Background: a reception robot's chest is almost all screen. This is the cover round it, 300 a year, painted and wiped with disinfectant. The datum is the middle of the picture on the front of the glass.

- Glass: 388 × 666 mm, corner radius 16, its middle 14 mm below the datum. It sits flush and is carried by the frame, not by this cover.
- Rear cover: meets this one in a plane 62 mm behind the glass. Its outline there is 414 mm wide, from 360 below to 406 above, with corner radii of 35 at the top. It is open below, and its sides end square there.
- Four microphones, 35 mm apart, 330 mm above the datum.
- A neck passes through the top, under a collar 186 mm wide. The collar's front edge lies 349 mm above the datum, and its round well, about 109 mm across, sinks into the top. A camera in the collar, 12 mm across, reaches in through this cover about 361 mm above the datum.
- Below the hem hangs a sensor pod with three leads, 75 mm left and right of the middle and 20 mm to the robot's left (the right, as one faces the screen), about 15 mm ahead of the rear cover.
- Four ABS blocks, bonded inside the flanks 264 mm below and 204 mm above the datum, take the screws of the frame and of the rear cover.

The part is a shallow tray, 766 mm high, with a large window. At 300 a year I vacuum-form it from ABS on a one-sided tool and rout the openings; an injection mould of this size would be hard to pay back.

The wall is 3 mm. The sides lean 2 degrees so that the part leaves its tool, and the front edge is rounded to 8 mm, which keeps the sheet from thinning at a sharp corner. The top rolls back over a 70 mm radius towards the neck. The lower corners are rounded to 12 mm, so the rear cover's square ends stand out up to 5 mm behind them. That is too coarse a step, and the model still has it: on the tool, this radius must shrink towards the rear, to 3 mm at the seam, which leaves a step of 1.2 mm.

The window is 390 × 668 mm, a 1 mm gap all round the glass for setting the monitor. Only about 10 mm of face is left beside it, so the sides get their stiffness from the 62 mm deep flanks behind.

Four 4 mm holes serve the microphones. A notch 114 mm wide lets the neck drive and the collar's camera through and is hidden by the collar. It starts 353 mm above the datum, between the collar's front edge and the camera. Three 20 mm holes in the hem pass the pod's leads.

The model, in CadQuery:

```python
"""Torso front."""

import math
import cadquery as cq


def tan(degrees):
    return math.tan(math.radians(degrees))


FORMED = 3  # wall of the vacuum-formed covers
GLASS_W, GLASS_H, GLASS_V, GLASS_R = 388, 666, -14, 16
TORSO_X, TORSO_LOW, TORSO_HIGH, TORSO_DRAFT = 207, -360, 406, 2
SEAM = -62  # where front and rear shell meet
SHOULDER_R, HEM_R, FACE_EDGE = 35, 12, 8
BROW_V, BROW_R = 345, 70
MIC_V, MIC_PITCH, MIC_HOLE = 330, 35, 4
NECK_NOTCH = 114
NOTCH_FRONT = 353
HEM = cq.Plane((0, TORSO_LOW, SEAM), (1, 0, 0), (0, -1, tan(TORSO_DRAFT)))
DEPTH_PLUG_X = 20
HEM_HOLES, HEM_HOLE_D = [(75, 16), (-75, 16), (DEPTH_PLUG_X, 14)], 20


def chest_form(wall, past=0):
    """The front of the torso, reaching past the seam."""
    grow = past * tan(TORSO_DRAFT) - wall
    outline = (
        cq.Sketch()
        .rect(2 * (TORSO_X + grow), TORSO_HIGH - TORSO_LOW + 2 * grow)
        .vertices(">Y")
        .fillet(SHOULDER_R + grow)
        .reset()
        .vertices("<Y")
        .fillet(HEM_R + grow)
        .reset()
    )
    r = BROW_R - wall
    profile = (
        cq.Workplane("YZ")
        .moveTo(BROW_V - 800, -BROW_R + r)
        .lineTo(BROW_V, -BROW_R + r)
        .threePointArc((BROW_V + r, -BROW_R), (BROW_V, -BROW_R - r))
        .lineTo(BROW_V - 800, -BROW_R - r)
        .close()
        .extrude(250, both=True)
    )
    chest = (
        cq.Workplane("XY", origin=(0, (TORSO_HIGH + TORSO_LOW) / 2, SEAM - past))
        .placeSketch(outline)
        .extrude(past - SEAM + 5, taper=TORSO_DRAFT)
        .intersect(profile)
    )
    # the rim of face and brow, without the line where the two meet
    return (
        chest.faces(">Z or %CYLINDER")
        .edges()
        .filter(lambda e: abs(e.Center().y - BROW_V) > 1)
        .fillet(FACE_EDGE - wall)
    )


neck_notch = (
    cq.Workplane("XY", origin=(0, NOTCH_FRONT, SEAM - 5))
    .box(NECK_NOTCH, 90, 5 - SEAM, centered=(True, False, False))
    .edges("|Z")
    .fillet(10)
)

screen_window = (
    cq.Workplane("XY", origin=(0, GLASS_V, -8))
    .box(GLASS_W + 2, GLASS_H + 2, 8, centered=(True, True, False))
    .edges("|Z")
    .fillet(GLASS_R + 1)
)

MICS = [((k - 1.5) * MIC_PITCH, MIC_V) for k in range(4)]

front = (
    chest_form(0)
    .cut(chest_form(FORMED, 5))
    .cut(screen_window)
    .cut(cq.Workplane("XY").pushPoints(MICS).circle(MIC_HOLE / 2).extrude(-8))
    .cut(neck_notch)
    .cut(  # above the sensor pod
        cq.Workplane(HEM).pushPoints(HEM_HOLES).circle(HEM_HOLE_D / 2).extrude(5, both=True)
    )
)

result = front
```
